This plate carries a bench rig in which a light arm turns round a post, under a beam held by an upright. Two are needed a year. Positions are x, y in mm from the post's axis.

- Post: 32 mm diameter, at (0, 0), held by an M8 screw from below.
- Upright: 45 x 45 mm, at (45, 700), held by M8 from below and aimed by 8 mm dowels at (25, 700) and (65, 700).
- Corner bracket: M6 at (45, 655).
- Control panel: M6 at (-110, 688) and (-20, 688).
- Stiffening tube below: along x = 0, with M6 screws from below at y = 60, 210, 360, 510, 660 and 730.
- Four levelling feet with M8 studs and 40 mm soles, placed as you see fit.
- A palm pushes down with 100 N at (-95, 739). The rig weighs 9 kg, centred near y = 410, and must not tip.
- It is carried by hand, so weight and sharp edges matter.

The plate has to join two distant columns and stand firm under a push near its rear edge. I make it as two cross pads, 300 mm wide, with a 95 mm spine between them. That weighs 3.3 kg, against 6.7 kg for a full rectangle.

The feet stand at x = ±130, y = -25 and 715. The push then acts 24 mm behind the rear pair: 2.4 N m, against 88 N × 0.305 m = 27 N m from the rig's weight.

It is laser-cut from 10 mm 6061, which gives the feet's M8 threads 1.25 diameters of length. The outline is free on a laser, so every corner gets a 20 mm radius. The dowel holes are reamed, because they aim the upright. Both faces have a 0.5 mm chamfer for the hands, and black powder coating finishes it.

The model, in build123d:

```python
"""Base plate."""

from build123d import *

CLEAR = {2: 2.2, 2.5: 2.7, 3: 3.4, 4: 4.5, 6: 6.6, 8: 9, 12: 13}  # clearance holes by thread
LEAD_IN = 0.3  # chamfer on small fits
EDGE = 0.5  # chamfer on large pieces
BASE_T = 10
BASE_W, BASE_R = 300, 20  # across the feet, corner radius
BASE_FRONT, BASE_REAR = (-45, 45), (650, 780)  # y of its two cross pads
BASE_WAIST = (-25, 70)  # x of the spine between them
KEEL_SCREWS = (60, 210, 360, 510, 660, 730)
FEET = [(x, y) for x in (-130, 130) for y in (-25, 715)]
PROFILE = 45
UPRIGHT_Y = 700
UPRIGHT_DOWELS, UPRIGHT_DOWEL_D = [(PROFILE + x, UPRIGHT_Y) for x in (-20, 20)], 8  # they stand in two of its slots and aim the beam
PANEL_AT = (-65, 705)
PANEL_SCREWS = [(-45, -17), (45, -17)]


def reamed(d, depth=None):
    """A reamed hole with its lead-in, at the current locations."""
    CounterSinkHole(d / 2, d / 2 + LEAD_IN, depth, 90)


BASE_HOLES = {
    CLEAR[8]: [(0, 0), (PROFILE, UPRIGHT_Y)],  # post and upright
    8: FEET,  # M8
    6: [(PROFILE, UPRIGHT_Y - PROFILE), *[(PANEL_AT[0] + x, PANEL_AT[1] + y) for x, y in PANEL_SCREWS]],  # M6: gusset and panel
}
KEEL_THREADS = [(0, y, BASE_T) for y in KEEL_SCREWS]  # M6; their mouths lie open on top, and are countersunk


def base_outline():
    """Two cross pads and the spine between them."""
    with BuildSketch() as outline:
        for low, high in (BASE_FRONT, BASE_REAR):
            with Locations((0, (low + high) / 2)):
                Rectangle(BASE_W, high - low)
        with Locations((BASE_WAIST[0], 0)):
            Rectangle(BASE_WAIST[1] - BASE_WAIST[0], UPRIGHT_Y, align=Align.MIN)
        fillet(outline.vertices(), BASE_R)
    return outline.sketch


with BuildPart() as base:
    extrude(base_outline(), BASE_T)
    chamfer(base.edges().filter_by(Plane.XY), EDGE)
    for d, places in BASE_HOLES.items():
        with Locations(*places):
            Hole(d / 2)
    with Locations(*KEEL_THREADS):
        CounterSinkHole(6 / 2, 6 / 2 + EDGE, None, 90)
    with Locations(*[(x, y, BASE_T) for x, y in UPRIGHT_DOWELS]):
        reamed(UPRIGHT_DOWEL_D)

result = base.part
```
